Spray must not escape under the boards where they enter and leave an etching chamber, so a flexible lip closes the gap between a wall and the lower squeeze roller beside it. The lip is clamped to the wall's face by a bar and four M4 screws in a level row, 100 mm apart; measured up from that row, a window 344 mm wide begins in the wall at 15 mm, the roller's axis lies at 30 and the boards' underside at 45. The roller, 30 mm across and 366 mm long, clears the wall's face by 1.25 mm, and its near side moves upward at up to 1.74 m/min; ferric chloride at up to 50 °C wets everything, and 60 lips are needed a year.

The lip has to rub on a turning roller in warm ferric chloride, so I cut it by laser from EPDM sheet, which resists the etchant and stays flexible.

The sheet is 2 mm thick in a gap of 1.25 mm, so the roller bends the lip back by 0.75 mm and keeps it in light contact. It can only yield where the wall is open. The lip is therefore 340 mm wide, 2 mm less than the window at each end; a wider one would be jammed between wall and roller.

It reaches 37 mm above the screws. That is 7 mm past the line of contact, so the roller runs on the flat and not on the edge, and 8 mm below the boards, which cannot catch it. The lip points the way the roller's surface moves, so friction draws it straight.

Below the screws 9 mm remain for the clamp. The four holes are 4.5 mm.

CAD program (CadQuery, mm):

```python
"""Wiper."""

import cadquery as cq


def grid(us, vs):
    return [(u, v) for u in us for v in vs]


CLEAR = {3: 3.4, 4: 4.5, 5: 5.5, 6: 6.6}  # holes for screws
WIPER_L = 340
WIPER_T = 2
WIPER_LIP = 37
WIPER_BAR = 18
WIPER_SCREWS = grid((-150, -50, 50, 150), [0])

t = WIPER_T
r = 2

result = (
    cq.Workplane("XY")
    .center(0, (WIPER_LIP - WIPER_BAR / 2) / 2)
    .rect(WIPER_L, WIPER_LIP + WIPER_BAR / 2)
    .extrude(t)
    .edges("|Z")
    .fillet(r)
    .copyWorkplane(cq.Workplane("XY"))
    .pushPoints(WIPER_SCREWS)
    .circle(CLEAR[4] / 2)
    .cutThruAll()
)
```
